A radio receiver of 90 g must sit behind a window in the steel side cover of a workshop cart, where the cover won't screen its signal. The window is 108 mm wide and 58 mm high, and its lower edge is the datum. The receiver should stand level with that edge, in the middle of the window. Its case is 60 mm wide along the cover, 44 mm deep and 28 mm high, with two M4 threads in its base, 36 mm apart on its middle line. Design the support that joins it to the cover's flat inner face. Nothing may show on the outside, and nothing may stand in the window. The cart shakes on rough concrete. 60 a year.

The receiver is light, so handling and welding set the thickness, not strength. I use S235 sheet of 2.28 mm, laser-cut and folded once into an angle.

The shelf is 68 mm wide and 60 mm deep, a little larger than the receiver's base. Its top is level with the window's lower edge. The flange points down, 32 mm below the shelf's top, so it lies against the cover under the window and leaves the opening free. It is welded there and has no screw holes, which keeps the outside of the cover plain.

Two 4.5 mm holes, 36 mm apart, let M4 screws come up from below. They lie 30 mm from the flange's inner face. That keeps the 44 mm deep case 8 mm clear of the flange and wholly on the shelf. The bracket is painted together with the cover.

The part in CadQuery (millimetres):

```python
"""Receiver bracket."""

import cadquery as cq

BOX_T = 2.28
CLEAR = {3: 3.4, 4: 4.5, 5: 5.5, 6: 6.6, 8: 9, 10: 11, 12: 13.5, 16: 17.5}  # clearance holes
SENSOR_BRACKET = (68, 60, 42)
BRACKET_DROP = 30
SENSOR_IN = 30
DEVICE_HOLES = 36


def bracket(w, deep, device_in):
    """An angle whose flange lies before y = 0; the shelf's top is z = 0."""
    t = BOX_T
    drop = BRACKET_DROP + t
    return (
        cq.Workplane("YZ")
        .polyline([(-t, -drop), (-t, 0), (deep, 0), (deep, -t), (0, -t), (0, -drop)])
        .close()
        .extrude(w / 2, both=True)
        # the bend, outside and inside
        .edges(cq.selectors.NearestToPointSelector((0, -t, 0)))
        .fillet(2 * t)
        .edges(cq.selectors.NearestToPointSelector((0, 0, -t)))
        .fillet(t)
        # device holes through the shelf
        .copyWorkplane(cq.Workplane("XY", origin=(0, device_in, 0)))
        .rarray(DEVICE_HOLES, 1, 2, 1)
        .hole(CLEAR[4], t)
    )


result = bracket(*SENSOR_BRACKET[:2], SENSOR_IN)
```
